The gas spring that lifts a centrifuge's lid needs an anchor under the lid plate. The datum is the plate's underside, at the middle of the spring's upper eye: x to the right, y to the rear, in mm.
- Eye: 10 wide, 16 across, its axis along x and 18 below the datum.
- It turns on a steel stud from the left. The stud's collar is 6 thick, and its foot, 8 across and 4 long, sits in your part.
- Lid plate: M4 threads at x = 5, y = ±10.
- With the lid shut, the part hangs in a slot in the deck, x = -20 to 23 and y = -34 to 29, and swings out of it.

The spring pushes up with 500 N when shut. As the lid opens 70 degrees, the push falls to 400 N and swings 66 degrees forward, seen from the lid. One per machine, 150 a year.

An angle of 4 mm S235 does this: laser-cut, bent once, and weldable for the stud. It is zinc-plated after welding.

The leg's inner face stands 11 mm left of the spring's middle: 6 for the collar and 5 for half the eye. The foot folds back over the spring, so the push of the shut lid's spring runs straight up into the lid plate, not into the screws.

The stud bends the leg with 500 N x 13 mm = 6.5 N m. At the weakest section, across the 8.2 mm hole, 21.5 mm of width remain. That gives 113 MPa, about half the yield.

The leg is 32 mm wide at the bend, so it also carries the forward push of the open lid. It tapers to 16 mm at its end. Overall it spans x = -15 to 14, inside the slot.

CAD program (OpenSCAD, mm):

```openscad
// Spring lug. Its x = 0 is the leg's inner face, 11 left of the brief's datum; y and z start at the datum.

$fn = 96;
eps = 0.01;

LID_Z = 428;
LID_T = 4;
SPRING_X = -193;
SPRING_TOP = [199, 406];
ANCHOR_T = 4;
STUD_COLLAR = 6;
ANCHOR_X = SPRING_X - 5 - STUD_COLLAR;  // the leg's inner face, in the machine
LUG_W = 32;
LUG_SCREWS = [for (y = [-10, 10]) [ANCHOR_X + 16, SPRING_TOP[0] + y]];
CLEAR_M4 = 4.5;

function shifted(spots, by) = [for (p = spots) p + by];

function arc(centre, r, from, to, steps = $fn / 4) =
    [for (i = [0 : steps]) let (a = from + (to - from) * i / steps) centre + r * [cos(a), sin(a)]];

// The bent sheet from the side, x along the foot and y up; r is the bend's inner radius.
module fold(length, end, t, r) {
    centre = [t, -t - r];
    polygon(concat(
        arc(centre, t + r, 90, 180),
        [[-t, end], [0, end]],
        arc(centre, r, 180, 90),
        [[length, -t], [length, 0]]
    ));
}

// An angle whose leg's inner face is x = 0, with a hole for a spring stud reach from the foot's seat.
module anchor(width, reach, screws, d) {
    t = ANCHOR_T;
    end = -t + reach - 12 + t;
    difference() {
        intersection() {
            rotate([90, 0, 0])
                linear_extrude(width + 2, center = true)
                    fold(25, end, t, t);

            // the width, with the leg's lower corners cut off
            translate([-t - 1, 0, 0])
                rotate([90, 0, 90])
                    linear_extrude(25 + t + 2)
                        polygon([
                            [-width / 2, 1], [-width / 2, end + 14], [-8, end],
                            [8, end], [width / 2, end + 14], [width / 2, 1]
                        ]);
        }

        translate([-t - eps, 0, reach])
            rotate([0, 90, 0])
                cylinder(d = 8.2, h = t + 2 * eps);

        for (p = screws)
            translate([p[0], p[1], -t - eps])
                cylinder(d = d, h = t + 2 * eps);
    }
}

anchor(LUG_W, SPRING_TOP[1] - LID_Z + LID_T, shifted(LUG_SCREWS, [-ANCHOR_X, -SPRING_TOP[0]]), CLEAR_M4);
```
